When one shell of a grapple jams or is forced open, the whole closing moment, up to 12 kN·m, enters it through levers near its middle and has to reach the side plates at both ends. This member carries it across. The side plates' inner faces are 430 mm apart. From the middle, levers and lugs 20 mm thick stand at 33, 80 and 142 mm on each side and are welded round the member. The shell's curved skin, 168 mm inside radius, touches it along its length. The pivot is 87 mm from the member's axis, and a body eye of 45 mm radius round that pivot must stay clear. Two per grapple make 600 a year.

Half of 12 kN·m goes each way as torsion, and a closed round section carries torsion best for its weight. I saw S355 tube, 70 × 8 mm, to 430 mm, so that its ends meet the side plates squarely.

Its torsional modulus is 43,500 mm³, so 6 kN·m makes 138 MPa in shear. That is 239 MPa equivalent, against 355 MPa yield, without counting any help from the skin.

The diameter is held from both sides. At 70 mm the tube's surface passes 52 mm from the pivot and clears the body's eye by 7 mm. A thinner tube would need a much heavier wall.

Welding closes both ends, and hot air trapped inside would blow through the last bead. One 4 mm hole in the middle of the length, between the inner levers, lets it out.

CAD program (build123d, mm):

```python
"""Cross tube."""

import math
from build123d import *

SHELL_W = 450
SIDE_T = 10
SKIN_W = SHELL_W - 2 * SIDE_T
TUBE_D = 70
TUBE_WALL = 8
TUBE_VENT = 4


def section(*points):
    """Half the section of a turned piece, from (diameter, z) points."""
    with BuildSketch(Plane.XZ) as half:
        Polygon(*((d / 2, z) for d, z in points), align=None)
    return half.sketch


def facing(at, way):
    """A place on a face, z pointing out of it."""
    return Plane(origin=at, z_dir=way).location


def drilling(*steps, point=False):
    """A stepped hole down from z = 0, from (diameter, depth) steps; it may end in the point of a 140 degree drill."""
    with BuildPart() as hole:
        for d, depth in steps:
            Cylinder(d / 2, depth, align=(Align.CENTER, Align.CENTER, Align.MAX))
        if point:
            revolve(section((0, -depth), (d, -depth), (0, -depth - d / 2 * math.tan(math.radians(20)))), Axis.Z)
    return hole.part


with BuildPart() as tube:
    with BuildSketch():
        Circle(TUBE_D / 2)
        Circle(TUBE_D / 2 - TUBE_WALL, mode=Mode.SUBTRACT)
    extrude(amount=SKIN_W / 2, both=True)
    with Locations(facing((0, -TUBE_D / 2, 0), (0, -1, 0))):  # vent for welding
        add(drilling((TUBE_VENT, TUBE_D / 2)), mode=Mode.SUBTRACT)

result = tube.part
```
